Where the cord of a badge reel leaves the plastic case it rubs at every pull. This part guides it there. Distances run from the case's axis, along the cord's way out.

- Cord: braided nylon, 0.6 mm. It is pulled out straight or sideways, 10,000 times, and at worst with 20 N. It must not touch the plastic.
- Seat: split lengthwise between two case halves that close over the part. Channel 2.9 mm across, with a groove 3.9 mm across and 0.9 mm wide centred at 15.85 mm.
- The inner room's wall lies at 14.1 mm, the case's neck ends at 17.2 mm.
- A stopper on the cord butts on the neck's end. It has a cup 3.6 mm across and 0.5 mm deep, and must reach the neck without touching this part.
- Exposed to sweat and showers.
- 500,000 a year.

Nylon running over one spot thousands of times calls for smooth metal. Brass C260 heads cold without cracking, and at this volume heading wastes almost nothing compared with turning. Nickel plating covers it against sweat.

The part is a tube 2.8 mm across and 3.5 mm long. It starts flush with the room's wall and ends at 17.6 mm, 0.4 mm outside the neck. A cord pulled square to the side therefore lies on the brass nose, clear of the plastic, and the stopper's cup still has 0.1 mm to spare, or 0.05 mm when the part is drawn to the outer end of its groove.

The bore is 1.2 mm, twice the cord. Both mouths are rounded to 0.6 mm, which uses nearly all of the wall, so the cord never bends over an edge.

A collar 3.8 mm across and 0.8 mm wide sits in the groove and holds the part against the cord's pull. It is in the middle, so the part can be laid in either way round.

The model, in OpenSCAD:

```openscad
// Port grommet. The origin is its middle, 15.85 mm from the case's axis; Z runs along the bore.

$fn = 96;

NECK_END = 17.2;
ROOM_D = 28.2;
GROMMET_D = 2.8;
GROMMET_BORE = 1.2;
GROMMET_MOUTH = 0.6;
GROMMET_EDGE = 0.15;
NOSE = 0.4;
COLLAR_D = 3.8;
COLLAR_L = 0.8;
GROMMET_L = NECK_END + NOSE - ROOM_D / 2;

function arc(center, r, from, to, steps = $fn / 4) = [
    for (i = [0 : steps])
        let (a = from + (to - from) * i / steps)
            center + r * [cos(a), sin(a)]
];

module collar_profile() {
    translate([GROMMET_BORE / 2, -COLLAR_L / 2])
        square([(COLLAR_D - GROMMET_BORE) / 2, COLLAR_L]);
}

module sleeve_profile() {
    mouth_x = GROMMET_BORE / 2 + GROMMET_MOUTH;
    mouth_z = GROMMET_L / 2 - GROMMET_MOUTH;
    edge_x = GROMMET_D / 2 - GROMMET_EDGE;
    edge_z = GROMMET_L / 2 - GROMMET_EDGE;

    polygon(concat(
        arc([mouth_x, mouth_z], GROMMET_MOUTH, 180, 90),
        arc([edge_x, edge_z], GROMMET_EDGE, 90, 0),
        arc([edge_x, -edge_z], GROMMET_EDGE, 0, -90),
        arc([mouth_x, -mouth_z], GROMMET_MOUTH, -90, -180)
    ));
}

module grommet() {
    rotate_extrude()
        union() {
            sleeve_profile();
            collar_profile();
        }
}

grommet();
```
